Anyone must be able to stop this robotic mower by slapping one large button on its roof, wherever the palm lands. It sits outdoors in sun and rain.

Heights count from the deck under the button.
- The hood round it has an opening of 52.8 × 38.8 mm with 9.4 mm corners. Its underside is at 16.5 mm and its top at 19.
- On the deck stands a guide sleeve: 21.3 mm bore at its foot, opening upward by 0.6° a side, 26 mm outside, 27 mm high.
- Inside the sleeve are the switch's bush, 12 mm across and 5.5 high, and its nut, 14 mm across flats and 2.5 high.
- The switch's plunger is 7 mm thick. Its tip rests at 13.5 mm, and the contacts open after 2 mm of its 6.5 mm travel.
- A return spring, 26.8 mm inside and 29.6 outside, stands round the sleeve.

Allow 6 mm of travel, and keep the hand's force off the switch at its end. 5,000 a year.

Three concentric features do the work: a cap for the palm, a stem that guides, and a pin that presses the switch. All draw in one direction, so the button is one simple moulding in red ASA, which stands the sun.

The cap is 52 × 38 mm and stands 17 mm above the hood, still 11 mm when pressed. A flange round its foot stops under the hood and keeps it captive. Its roof's underside lies at 33.5 mm, so it clears the 27 mm sleeve by 0.5 mm at full travel.

The stem is 21 mm thick and sits 21 mm deep in the sleeve. At a friction of 0.2 it would jam only under a push 21 / 0.4 = 52 mm off centre, and the cap's corners end at 29. It is hollow, 17.8 mm at the foot, to pass over the switch's nut. After 6 mm it lands on the deck, which takes the blow.

The 7 mm pin just touches the plunger at rest, so no travel is lost. Pin and stem walls are 1.6 mm at their feet, but draft thickens them to 2.0 and 2.2 mm where they meet the cap's 2.5 mm roof. That is over 80% of the roof, where about 60% is usual, so expect two faint rings of sink on the cap. They cost looks, not function; give the cap's top a grain in the mould to mask them.

The model, in build123d:

```python
"""Stop button. Its top lies on z = 0, and at rest the deck is at z = -36. TOWER_TOP (the deck), CONSOLE_TOP (the hood's top) and STOP_TOP count from the ground. The flange stops under the hood, the stem on the deck. The pin in the stem presses the stop switch, which opens after 2 mm of the 6."""

import math
from build123d import *

LID_WALL = 3.5
TOWER_TOP = 272
SEAL_GAP = 1
CONSOLE_TOP = 291
CONSOLE_WALL = 2.5
STOP_CAP = (52, 38, 9)
STOP_TOP = 308
STOP_TRAVEL = 6
STOP_STEM = 21
STOP_PLUNGER = (7, 18)
SUB = Mode.SUBTRACT


def tan(degrees):
    return math.tan(math.radians(degrees))


def oblong(width, length, radius=0, x=0, y=0):
    return [(x + a * width / 2, y + b * length / 2, radius) for a, b in ((1, -1), (1, 1), (-1, 1), (-1, -1))]


def sketch(corners, z=0, grow=0, on=Plane.XY):
    """The face inside corners (u, v) or (u, v, radius), offset outward by grow, at the height z over a plane."""
    points = [Vector(c[0], c[1], z) for c in corners]
    hand = math.copysign(1, sum(a.cross(b).Z for a, b in zip(points, points[1:] + points[:1])))
    turns = []
    for k, corner in enumerate(corners):
        into, out = (points[k] - points[k - 1]).normalized(), (points[(k + 1) % len(points)] - points[k]).normalized()
        at = points[k] + (into + out).cross(Vector(0, 0, hand)) * (grow / (1 + into.dot(out)))
        if len(corner) > 2 and corner[2]:
            radius = max(corner[2] + grow * math.copysign(1, into.cross(out).Z * hand), 0.3)
            half = math.acos(into.dot(out)) / 2
            turns.append((at - into * radius * math.tan(half), at + (out - into).normalized() * radius * (1 / math.cos(half) - 1), at + out * radius * math.tan(half)))
        else:
            turns.append((at,))
    edges = []
    for turn, following in zip(turns, turns[1:] + turns[:1]):
        edges += [Edge.make_three_point_arc(*turn)] if len(turn) > 1 else []
        edges += [Edge.make_line(turn[-1], following[0])] if (turn[-1] - following[0]).length > 1e-6 else []
    return on.location * Face(Wire(edges))


def prism(corners, z0, z1, draft=0, grow=0, on=Plane.XY, edge=0):
    """An outline drawn from z0 to z1. It narrows toward z1 by the draft, and its edge there is rounded."""
    way = on.z_dir * (z1 - z0)
    solid = Solid.extrude(sketch(corners, z0, grow, on), way)
    if draft:
        solid = solid.draft([face for face in solid.faces() if abs(face.normal_at().dot(on.z_dir)) < 0.5], Plane(on.origin + on.z_dir * z0, z_dir=way), draft)
    return solid.fillet(edge, solid.faces().sort_by(Axis((0, 0, 0), way))[-1].edges()) if edge else solid


def profile(corners):
    """A half section (radius, z), to revolve about Z."""
    return sketch(corners, on=Plane.XZ)


def turned(corners):
    return Solid.revolve(profile(corners), 360, Axis.Z)


def peg(d, z0, z1, draft=1):
    """A round of diameter d at z0 that narrows toward z1: a boss, or the pin that cores a hole."""
    return turned([(0, z0), (d / 2, z0), (d / 2 - abs(z1 - z0) * tan(draft), z1), (0, z1)])


STOP_FLANGE = CONSOLE_TOP - CONSOLE_WALL - STOP_TOP
STOP_SWITCH_Z = TOWER_TOP - LID_WALL - SEAL_GAP  # the top of its case

cap, foot, pin = oblong(*STOP_CAP), TOWER_TOP + STOP_TRAVEL - STOP_TOP, STOP_SWITCH_Z + STOP_PLUNGER[1] - STOP_TOP
with BuildPart() as button:
    add([prism(cap, STOP_FLANGE, 0, 1, edge=4), prism(cap, STOP_FLANGE - 2, STOP_FLANGE, 2, 2.5)])
    add(prism(cap, STOP_FLANGE - 2, -CONSOLE_WALL, 1, -2.2, edge=1.5), mode=SUB)
    add(peg(STOP_STEM, foot, -1, -0.6))
    add(peg(STOP_STEM - 3.2, foot, -CONSOLE_WALL, 0.6), mode=SUB)
    add(peg(STOP_PLUNGER[0], pin, -1, -0.6))
    add(peg(STOP_PLUNGER[0] - 3.2, pin, -CONSOLE_WALL, 0.6), mode=SUB)

result = button.part
```
